Between a robot's tool flange and the tubular spacer of a milling spindle goes one adapter. Datum: the flange's face and axis.

- Flange, to ISO 9409-1-160-6-M10: six M10 threads on a 160 mm circle, the first at 0°, and a 10 mm pin at 90° on the same circle, standing out 10 mm.
- Spacer: 130 mm outside, with an 80 mm spigot 10 mm long; six M12 screws come through it on a 104 mm circle, the first at 30°, and an 8 mm pin stands at 0° on that circle.
- A separate ring, pressed in from the flange's side, 80 mm in diameter and 8 mm deep, centres the adapter in the flange.
- Load: 210 kg, 270 mm in front of the flange.
- The adapter's weight counts as payload.
- 120 a year; dust and chips.

The load brings 210 × 9.81 × 0.27 m = 556 Nm, or about 2.3 kN on the most loaded M10. That is little, so 6061-T6 aluminium serves and saves payload.

The thickness of 20 mm follows from the joints. The M12 threads run through the full 20 mm, since soft aluminium needs long ones, and one 80 mm through bore takes the ring from behind and the spigot from the front with 2 mm between them. Boring both seats in one pass keeps them in line.

The M10 heads sit in 9 mm deep counterbores, which leave 11 mm under the heads. They lie outside the spacer's edge, so the adapter can be screwed on first. Pin holes on both sides fix the angle.

The outline is an octagon, 250 mm across flats, milled from plate. Paint covers it, except in the bore, the pin holes and the threads, under the M10 heads, and where flange and spacer bear on it. These places are masked, since paint there would spoil the fits and let the screws slacken.

The model, in CadQuery:

```python
"""Tool adapter."""

import cadquery as cq
import math

LEAD_IN = 0.8
FLANGE_PCD = 160
ADAPTER_FLATS = 250
ADAPTER_T = 20
SPACER_BORE = 70
SPACER_PCD = 104


def reamed(d, depth):
    """A blind reamed hole, down from the origin, with the pilot drill's point."""
    pilot, drilled = d - 0.2, depth + 0.6
    return (
        cq.Workplane("XZ")
        .polyline([(0, 0), (d / 2, 0), (d / 2, -drilled + 0.3 * (d - pilot)), (0, -drilled - 0.3 * pilot)])
        .close()
        .revolve(360, (0, 0), (0, 1))
    )


casting = (
    cq.Workplane("XY")
    .polygon(8, ADAPTER_FLATS / math.cos(math.pi / 8))
    .extrude(ADAPTER_T)
    .edges("|Z")
    .fillet(5)
    .rotate((0, 0, 0), (0, 0, 1), 22.5)
)

bore = SPACER_BORE + 10
part = (
    casting.faces(">Z")
    .workplane(origin=(0, 0, 0))
    # centre bore
    .cskHole(bore, bore + 2 * LEAD_IN, 90)
    # screws, M10
    .polarArray(FLANGE_PCD / 2, 0, 360, 6)
    .cboreHole(11, 18, 9)
    # spacer, M12
    .polarArray(SPACER_PCD / 2, 30, 360, 6)
    .hole(12)
)

pin = reamed(10, 11).rotate((0, 0, 0), (1, 0, 0), 180).translate((0, FLANGE_PCD / 2, 0))
spacer_pin = reamed(8, 10).translate((SPACER_PCD / 2, 0, ADAPTER_T))

result = part.cut(pin).cut(spacer_pin)
```
